The satellite antenna of our drone stands on a short mast on one arm, and you are to design its upright.

All heights are from the arm's axis. The upright is bonded into a foot with a 10.1 mm bore that runs from 22 to 42 mm. At the top it is bonded 16 mm deep into the antenna's seat, bore 10.2 mm, which puts the antenna's underside 10 mm above the upright's end. That underside must be at least 160 mm up, well over the propellers. A 3 mm cable runs down inside.

Antenna and seat weigh about 70 g together. The rotors turn at up to 73 revolutions a second, and the mast must ring above that. It lives outdoors. One per aircraft, 150 a year.

Stiffness against a 70 g top weight settles this part. I take 7075 tube, 10 x 1 mm, sawn to 146 mm and anodised. It fits both bores with room for glue, and its 8 mm inside passes the cable easily.

At that length the antenna's underside is 22 + 146 + 10 = 178 mm above the arm. About 0.14 m lies between the foot and the weight's centre. With a second moment of area of 290 mm⁴ the stiffness is 3 × 71,000 × 290 / 140³ = 22.5 N/mm, and with 0.07 kg the mast rings at about 90 Hz, above the rotors' 73 Hz. A longer stalk would soon lose that margin, since stiffness falls with the cube of length.

It needs no holes or threads, because both ends are bonded.

The model, in CadQuery:

```python
"""Mast stalk, lying along x; x = 0 is its upper end, 168 mm above the arm's axis."""

import cadquery as cq

STALK_D = 10
STALK_WALL = 1
STALK_L = 146

result = (
    cq.Workplane("YZ")
    .circle(STALK_D / 2)
    .circle(STALK_D / 2 - STALK_WALL)
    .extrude(STALK_L)
)
```
